Each meter socket in our stack sits on a steel pan that spans between two upright sheet walls. Design the ledge that carries one side of a pan. One pattern should serve both walls.

Datum: the wall's face and the ledge's mid-height. The pan's back lies flat on the ledge. Its M5 screws are 48.5 mm from the wall, at mid-height and 87 mm above and below, and go in from the front.

Pushing a meter home takes 450 N, straight back and 36.5 mm above the ledge's mid-height, shared by two ledges; pulling it out reverses the load.

Two things must pass. At one right-hand ledge, a socket spanner needs a lane 30 mm across to reach nuts behind the ledge, 19.5 mm from the wall and 43.5 mm above and below the middle. On the left wall, the tips of 4.2 mm screws stick out behind the pan, 49 mm from the wall, 26.5 mm above and 65.5 mm below the middle.

The cabinet is outdoors. Six per stack, 12,000 a year.

At 12,000 a year a progressive die pays, and it also extrudes and taps the three holes. The ledge is an angle of 2.5 mm galvanised steel, 205 mm long, spot welded to its wall and powder coated with the cabinet.

The seat stands 58 mm out, 9.5 mm past the screws. Each collar adds 2.1 mm behind the sheet, so an M5 screw has 4.6 mm of thread.

Two windows, 30 mm high and 34.5 mm out from the wall, let the spanner through. They cut the bend, so 145 mm of section is left there, in strips of 44, 57 and 44 mm. The push acts 36.5 mm above the middle, and the outer strips' middles are 161 mm apart, so of half the push the upper strip takes the most: 225 x 44 / 145 + 225 x 36.5 / 161 = 119 N. At the seat's free edge that makes 119 x 58 / (44 x 2.5² / 6) = 151 MPa. Such sheet usually yields above 200 MPa, so the ledge holds. The 25 mm leg is cut only at its root and stays in one piece along the wall.

Two 5.5 mm holes clear the screw tips. Windows and threads are symmetrical about mid-height, so the same ledge turned half round fits the opposite wall, where those two holes are idle.

The model, in CadQuery:

```python
"""Pan ledge. A socket spanner reaches the fork nuts through its two windows; the small holes clear the screws of the lead's clips."""

import cadquery as cq

T = 1.5  # sheet of the cabinet's walls
WIDTH = 566
DIVIDER_X = 202.5
PITCH = 483
SOCKETS = [734 + k * PITCH for k in range(3)]
THREAD = 5
CLEAR = 5.5
BUS_Z = 1180.5
BUS_PITCH = 87
BARS = [BUS_Z + (1.5 - k) * BUS_PITCH for k in range(4)]
FORK_BOLT_X = 545
LANE = 30  # kept free in front of each fork nut, for a socket spanner
LANE_X = FORK_BOLT_X - LANE / 2
JAW_CLIP = dict(bore=4, reach=10)
P_CLIP_X, P_CLIP_DZ = 243, (-10, -102)  # the jaw lead's lane on the meter pan
PAN_CLIP_SCREWS = [(P_CLIP_X + JAW_CLIP["reach"], dz) for dz in P_CLIP_DZ]
LEDGE_T = 2.5
LEDGE = dict(width=30, reach=45.5, past=9.5, leg=25)
PAN_LEDGE = dict(LEDGE, width=205, reach=48.5, screws=(-BUS_PITCH, 0, BUS_PITCH))  # takes the push and pull of a meter
PAN_LEDGE_DZ = BUS_Z - SOCKETS[1]


def collar_height(t):
    """As high as the sheet is thick, if the hole's metal gives so much."""
    return min(t, 0.22 * THREAD + 0.4 * t)


def collars(body, places, face, t=T):
    """Extruded, tapped holes; each collar stands behind a sheet whose front is at face."""
    foot = face - t - collar_height(t)
    plane = cq.Workplane("XY", origin=(0, 0, foot)).pushPoints(places)
    pegs = plane.circle((THREAD + t) / 2).extrude(collar_height(t))
    holes = plane.circle(THREAD / 2).extrude(face - foot)
    return body.union(pegs).cut(holes)


def wall_angle(width, reach, past, leg, screws=(0,)):
    """Angle welded to a wall: the wall is X = 0, the seat Z = 0."""
    t = LEDGE_T
    ledge = (
        cq.Workplane("XZ")
        .moveTo(0, leg - t)
        .lineTo(0, t)
        .tangentArcPoint((2 * t, -2 * t))
        .lineTo(reach + past, -t)
        .lineTo(reach + past, 0)
        .lineTo(2 * t, 0)
        .tangentArcPoint((-t, t))
        .lineTo(t, leg - t)
        .close()
        .extrude(width / 2, both=True)
        .edges("|Z and >X")
        .fillet(2)
    )
    return collars(ledge, [(reach, y) for y in screws], 0, t)


windows = (
    cq.Workplane("XY", origin=(0, 0, -LEDGE_T))
    .pushPoints([(0, z - BUS_Z) for z in BARS[1:3]])
    .rect(2 * (WIDTH - T - LANE_X), LANE)
    .extrude(3 * LEDGE_T)
    .edges("|Z")
    .fillet(6)
)
holes = (
    cq.Workplane("XY", origin=(0, 0, -LEDGE_T))
    .pushPoints([(x - DIVIDER_X - T, dz - PAN_LEDGE_DZ) for x, dz in PAN_CLIP_SCREWS])
    .circle(CLEAR / 2)
    .extrude(LEDGE_T)
)

result = wall_angle(**PAN_LEDGE).cut(windows).cut(holes)
```
